Please design the rolling element for a tapered wheel bearing. Each bearing has twelve, so we need 2.4 million a year.

It runs between an inner raceway of 6.76° half-angle and an outer one of 10.76°. Both cones share one apex on the bearing's axis; measure from there along the roller's own axis. The cage window that holds the roller ends at 91.15 and 100.35 mm.

At the large end a shoulder on the inner ring stops the roller. Its ground land lies 1.1 to 1.9 mm from the roller's axis, on the side facing the bearing's axis. At 1.5 mm it is 100.19 mm from the apex. It leans 1.07° from square, towards the apex as it leaves the roller's axis.

The worst load is 6.6 kN across the roller, with 0.46 kN pushing it against the shoulder, where it slides. It spins at up to 3,100 rpm in grease at 100 °C.

To roll without sliding, the roller must taper to the raceways' apex, so its half-angle is half the 4° between them: 2°. With its large end 100.2 mm from the apex it is 7.0 mm across there. A length of 8.9 mm leaves 0.15 mm of play at each end of the window and brings the small end to 6.4 mm.

On a straight flank under 6.6 kN the pressure would peak at its two ends and wear out roller and raceways early. So the flank gets a logarithmic crown, ground to fall 0.016 mm below the straight line at each end. That is too little to show, so the program draws the straight line and gives the crown as a size for grinding.

The large end slides on a leaning land, and a flat end would meet that land on an edge. A sphere whose slope is 1.07° at 1.5 mm from the axis touches it in the middle: 1.5 / sin 1.07° gives a radius of 80 mm.

Both edges are rounded to 0.5 mm, which suits cold heading and keeps sharp corners off the raceways. In these numbers, heading 100Cr6 wire in one blow wastes far less steel than turning. The blank is tumbled, hardened to 61 HRC, then ground on its flank and spherical end.

The part in CadQuery (millimetres):

```python
"""Roller."""

from math import radians, sqrt, tan
import cadquery as cq

ROLLER_TAPER = 2  # half of the included angle
ROLLER_CROWN = 0.016  # logarithmic drop, ground at both ends of the flank, which is drawn straight
ROLLER_LENGTH = 8.9
ROLLER_EDGE = 0.5
ROLLER_END_R = 80  # spherical large end
REACH = 100.2  # from the apex to the large end


def roller_radius(z):
    """Radius of a roller at z from its large end."""
    return (REACH - z) * tan(radians(ROLLER_TAPER))


def end_sag(r):
    """How far a roller's spherical end falls away at radius r."""
    return r**2 / 2 / ROLLER_END_R


large, small = [(roller_radius(z), z) for z in (end_sag(roller_radius(0)), ROLLER_LENGTH)]

# the end's sphere is centred on the axis and passes through the origin and large
end_r = (large[0] ** 2 + large[1] ** 2) / (2 * large[1])
mid_r = large[0] / 2
mid = (mid_r, end_r - sqrt(end_r**2 - mid_r**2))

result = (
    cq.Workplane("XZ")
    .moveTo(0, 0)
    .threePointArc(mid, large)
    .lineTo(*small)
    .lineTo(0, ROLLER_LENGTH)
    .close()
    .revolve(360, (0, 0, 0), (0, 1, 0))
    .faces("%CONE")
    .edges("%CIRCLE")
    .fillet(ROLLER_EDGE)
)
```
